When the screws of a heavy valve cover are out, a sprung hook keeps the cover from sliding off its guide pins. This block carries the hook's lever on the valve body. Datum: x from the joint into the body, z up from the body's face.

- Lever: 8.8 wide, turns 16° on a 4 mm pin, 28 long, at x 12, z 7. At rest its underside lies at z 2.5 near the joint.
- The lever's tail ends at x 25, top at z 14.5, and a finger must be able to press it down.
- Spring under the tail: 5 mm outside, at x 21.5, lower end at z 1.2.
- Body: two M3 threads at x 5 and x 14, on the lever's centre line.
- Pull from a hanging cover: 200 N toward −x.
- Only the lever may cross the joint.
- Clean room, wiped with alcohol; 200 a year.

Two cheeks with a floor between them do the whole job, so I mill it from 303 bar, which cuts well and bears the cleaning. The slot is 9 mm wide and gives the lever 0.1 mm on each side. Its floor at 2.5 mm is the lever's stop.

The pin is pressed into 3.98 mm holes, reamed through both cheeks in one pass so that they line up. The cheeks are 10.5 mm high. That leaves 1.5 mm of metal above the pin and lets the tail stand 4 mm proud for the finger.

Both M3 screws are countersunk into the floor, because the lever moves right above them. They share the 200 N in shear, about 20 MPa each. A seat 5.5 mm wide and 1.3 mm deep keeps the spring from wandering. The block starts 0.8 mm behind the joint, and the upper outer edges of the cheeks are chamfered 1 mm for the hand.

The part in build123d (millimetres):

```python
"""Catch block."""

from build123d import *

SEAM = 0.8
CATCH_W = 29
CATCH_H = 10.5
CHEEKS = (7, 25)
CATCH_FLOOR = 2.5
CATCH_SLOT = 9
CHEEK_EDGE = 1
CATCH_PIN = (12, 7)
CATCH_SCREWS = (5, 14)
CATCH_SPRING_X = 21.5
CATCH_SEAT = 5.5
CATCH_SPRING_Z = 1.2
CATCH_BORE = 3.98
Y = Vector(0, 1, 0)
Z = Vector(0, 0, 1)
STANDING, CUT = (Align.CENTER, Align.CENTER, Align.MIN), Mode.SUBTRACT


def facing(point, way):
    return Plane(point, z_dir=way).location


def drill(points, way, *steps, sink=0):
    """Holes in the part being built; each step is a diameter and its depth, sink a countersink."""
    with Locations(*[facing(p, way) for p in points]):
        for d, depth in steps:
            Cylinder(d / 2, depth, align=STANDING, mode=CUT)
        if sink:
            Cone(sink / 2, 0.5, sink / 2 - 0.5, align=STANDING, mode=CUT)


def rounded(*corners):
    """A polygon whose corners are (x, y) or (x, y, radius)."""
    with BuildSketch() as sketch:
        Polygon(*[c[:2] for c in corners], align=None)
        for x, y, r in (c for c in corners if len(c) == 3):
            fillet(sketch.vertices().sort_by_distance((x, y, 0))[0], r)
    return sketch.sketch


def slab(sketch, z0, z1, mode=Mode.ADD):
    extrude(Pos(Z=z0) * sketch, z1 - z0, dir=Z, mode=mode)


def block(low, high, mode=Mode.ADD):
    with Locations(low):
        return Box(*(Vector(high) - Vector(low)), align=Align.MIN, mode=mode)


def catch_outline():
    half = [(SEAM, 14), (CHEEKS[0], 6.5, 1.6), (CHEEKS[0], CATCH_W / 2), (CHEEKS[1], CATCH_W / 2)]
    return rounded(*[(x, -y, *r) for x, y, *r in half], *half[::-1])


with BuildPart() as base:
    slab(catch_outline(), 0, CATCH_H)
    block((0, -CATCH_W, CATCH_FLOOR), (CHEEKS[0], CATCH_W, CATCH_H), CUT)
    chamfer(base.edges().group_by(Axis.Z)[-1].filter_by(Axis.X), CHEEK_EDGE)
    block((0, -CATCH_SLOT / 2, CATCH_FLOOR), (CHEEKS[1], CATCH_SLOT / 2, CATCH_H), CUT)
    drill([(x, 0, CATCH_FLOOR) for x in CATCH_SCREWS], -Z, (3.4, CATCH_FLOOR), sink=6.72)
    drill([(CATCH_SPRING_X, 0, CATCH_FLOOR)], -Z, (CATCH_SEAT, CATCH_FLOOR - CATCH_SPRING_Z))
    drill([(CATCH_PIN[0], -CATCH_W / 2, CATCH_PIN[1])], Y, (CATCH_BORE, CATCH_W))

result = base.part
```
